The right-hand air head of a double-diaphragm acid pump closes a body 180 mm deep and 170 mm high; 500 a year are needed. From the shaft's axis on the joint face (y back, z up), seven M8 rods arrive at (±22, 70), (±74, 17), (±71, -36) and (18, -71), each ending in a 23 mm spring stack, 46 mm long with its nut, that presses with 1.4 kN cold and 1.8 kN at 100 °C, when the blocks have grown, and must be shut off from acid fumes; tubes of 12 mm for working air at 4.1 bar and 6 mm for signal air enter 8 mm at (53, -58) and (-38, -78). A 123 x 2.5 mm O-ring presses the diaphragm's rim, a 2 mm backing plate moves 8 mm outward and opens a sprung pilot at (-5, -18), its 10 mm head seated 28 mm in, to vent the signal to the room, and a 1/4 NPT probe watches for leaks.

Air and fumes reach this head, so PP will do. It is 72 mm thick, and a moulded block of that thickness would sink and void, so I mill it from plate.

The air chamber is 11 mm deep: 2 mm of backing plate, 8 mm of travel and 1 mm to spare. The O-ring's gland is 2 mm deep, which squeezes the 2.5 mm cord by 20%.

Wells of 23.5 x 50 mm guide the spring stacks and have a groove near the mouth for a snap-in cap. Under each 23 mm washer the PP carries 1400 / (π/4 x (23² - 9²)) = 4 MPa cold, and 1800 / 352 = 5.1 MPa at 100 °C.

Working air turns up an 8 mm drilling that breaks through the chamber's floor. Signal air reaches the pilot through three drillings, and a 6 mm hole vents it below. Three outer ends have 9 mm recesses for welded plugs. The probe port opens below the air passage, so liquid that collects in the chamber reaches it first.

The part in CadQuery (millimetres):

```python
"""Plain head. The origin is on the shaft's axis in the middle of the body, 53 mm short of the joint face; x points outward, y back and z up."""

from math import radians, tan
import cadquery as cq

BODY_W, HEAD_W, DEPTH, HEIGHT, EDGE_R = 106, 72, 180, 170, 10
JOINT, SIDE, BACK, TOP = BODY_W / 2, BODY_W / 2 + HEAD_W, DEPTH / 2, HEIGHT / 2
RODS = [(-22, 70), (22, 70), (-74, 17), (74, 17), (-71, -36), (71, -36), (18, -71)]
ROD_HOLE = 9
WELL_D = 23.5
WELL_H = {-1: 13, 1: 50}
WELL_LIP, WELL_GROOVE_D, WELL_GROOVE_W = 1, 24.3, 4  # the caps snap in here
NPT_1_4 = (13.6, 1.411)
NPT_1_4_CORE = 11.4
SQUEEZE = 0.2  # of the cord, at the O-ring that presses the diaphragm's rim down from the air side
LEAD_ANGLE = 20
GLAND_LEAD_L = 1
LEAD_R = 1
LEAD_TAPER = 2 * tan(radians(LEAD_ANGLE))  # on the diameter
RIM_RING, RIM_GLAND_W = (123, 2.5), 3.3
CHAMBER_D, CHAMBER_R, LIP_R, AIR_DEPTH, LEAK_PORT = 116, 4, 2, 11, (-27, -42)
SPOOL_X = -95
SPOOL_Z = -7
PILOT_Y = 5
PILOT_Z = 18
PILOT_BORE = NPT_1_4_CORE
PILOT_HOLE = 5
PILOT_SEAT, THROAT_D, THROAT_L = 81, 7, 10
PIPE_PLUG_L = 12
MAIN_D = 8
SIGNAL_D = 7
BREATHER_D = 6
THROAT_X = 74
FEED_X = 65.5
FEED_Y = 50
POWER, SIGNAL = dict(y=53, z=-58, d=12, bore=9), dict(y=-38, z=-78, d=6, bore=4)
TUBE_IN, GLAND_W, GLAND_H = 8, 1.55, 2.5
BUNG_D, BUNG_L = 9, 6
DRILL_POINT = 0.18
NORMAL = {"+X": (1, 0, 0), "-X": (-1, 0, 0), "+Y": (0, 1, 0), "-Y": (0, -1, 0), "+Z": (0, 0, 1), "-Z": (0, 0, -1)}


def turned(*corners):
    """A round piece about Z from the corners (diameter, z) or (diameter, z, fillet) of its section."""
    points = [(c[0] / 2, c[1]) for c in corners]
    half = cq.Sketch().polygon(points + points[:1])
    for d, z, r in (c for c in corners if len(c) == 3):
        half = half.reset().vertices(cq.selectors.NearestToPointSelector((d / 2, z, 0))).fillet(r)
    return cq.Workplane("XZ").placeSketch(half.reset()).revolve(360, (0, 0, 0), (0, 1, 0))


def bore(face, at, d, depth, flat=False, thread=None, thread_l=0, lead=0):
    """The material that a hole takes away, from its mouth on a face inwards."""
    if thread:
        mouth = [(thread[0], 0), (thread[0], -thread_l), (d, -thread_l)]
    elif lead:
        mouth = [(d + LEAD_TAPER * lead, 0), (d, -lead, LEAD_R)]
    else:
        mouth = [(d, 0)]
    tip = -depth if flat else -depth - DRILL_POINT * d
    tool = turned((0, 0), *mouth, (d, -depth), (0, tip))
    return tool.val().moved(cq.Location(cq.Plane(origin=at, normal=NORMAL[face])))


def plugged(face, at, d, depth):
    return [bore(face, at, d, depth), bore(face, at, BUNG_D, BUNG_L, True)]


def head_bores(s):
    """What both heads have: rod holes, the pilot's bore, a port for a leak probe and sockets for the transfer tubes."""
    inner, outer = ("-X", "+X")[::s]
    pilot = (-s * PILOT_Y, -s * PILOT_Z)
    return [*[bore(inner, (s * JOINT, *rod), ROD_HOLE, HEAD_W - WELL_H[s] + 1) for rod in RODS],
            *[bore(outer, (s * SIDE, *rod), WELL_D, WELL_H[s], True) for rod in RODS],
            bore(outer, (s * SIDE, *pilot), PILOT_BORE, SIDE - PILOT_SEAT, True, NPT_1_4, PIPE_PLUG_L + 3),
            bore(outer, (s * PILOT_SEAT, *pilot), THROAT_D, THROAT_L, True),
            bore(inner, (s * JOINT, *pilot), PILOT_HOLE, PILOT_SEAT - THROAT_L - JOINT + 1),
            bore(outer, (s * SIDE, *LEAK_PORT), NPT_1_4_CORE, HEAD_W - AIR_DEPTH + 1, False, NPT_1_4, PIPE_PLUG_L + 3),
            *[bore(inner, (s * JOINT, t["y"], t["z"]), d, depth, True, lead=lead) for t in (POWER, SIGNAL)
              for d, depth, lead in ((t["d"] + 0.2, TUBE_IN, 0), (t["d"] + 2 * GLAND_W, GLAND_H, GLAND_LEAD_L))]]


RISE = TOP + SPOOL_Z - 4
PLAIN_HEAD_BORES = [
    *head_bores(1),
    # working air, to the chamber
    bore("-X", (JOINT, POWER["y"], POWER["z"]), POWER["bore"], FEED_X - JOINT + 1),
    *plugged("-Z", (FEED_X, FEED_Y, -TOP), MAIN_D, RISE),
    # signal air, to the pilot and from its throat to the room
    bore("-X", (JOINT, SIGNAL["y"], SIGNAL["z"]), SIGNAL["bore"], -SPOOL_X - JOINT),
    *plugged("-Y", (-SPOOL_X, -BACK, SIGNAL["z"]), MAIN_D, BACK - PILOT_Y + 1),
    *plugged("-Z", (-SPOOL_X, -PILOT_Y, -TOP), SIGNAL_D, TOP - PILOT_Z),
    bore("-Z", (THROAT_X + 1, -PILOT_Y, -TOP), BREATHER_D, TOP - PILOT_Z)]


def block(x, width, bores):
    """The outline that body and heads share, with its holes."""
    piece = (cq.Workplane("XY").box(width, DEPTH, HEIGHT).translate((x, 0, 0))
             .edges("|X and >Z").fillet(EDGE_R))
    for b in bores:
        piece = piece.cut(b)
    return piece


s = 1
bores = PLAIN_HEAD_BORES

floor = JOINT + AIR_DEPTH
gland_d, gland = RIM_RING[0] + 2 * RIM_GLAND_W, JOINT + RIM_RING[1] * (1 - SQUEEZE)
chamber = turned((0, 0), (gland_d, 0), (gland_d, gland), (RIM_RING[0], gland), (RIM_RING[0], JOINT),
                 (CHAMBER_D, JOINT, LIP_R), (CHAMBER_D, floor, CHAMBER_R), (0, floor))
grooves = (cq.Workplane("YZ").workplane(offset=s * (SIDE - WELL_LIP - WELL_GROOVE_W / 2))
           .pushPoints(RODS).circle(WELL_GROOVE_D / 2).extrude(WELL_GROOVE_W / 2, both=True))

result = (block(s * (JOINT + HEAD_W / 2), HEAD_W, bores)
          .cut(chamber.rotate((0, 0, 0), (0, 1, 0), s * 90))
          .cut(grooves))
```
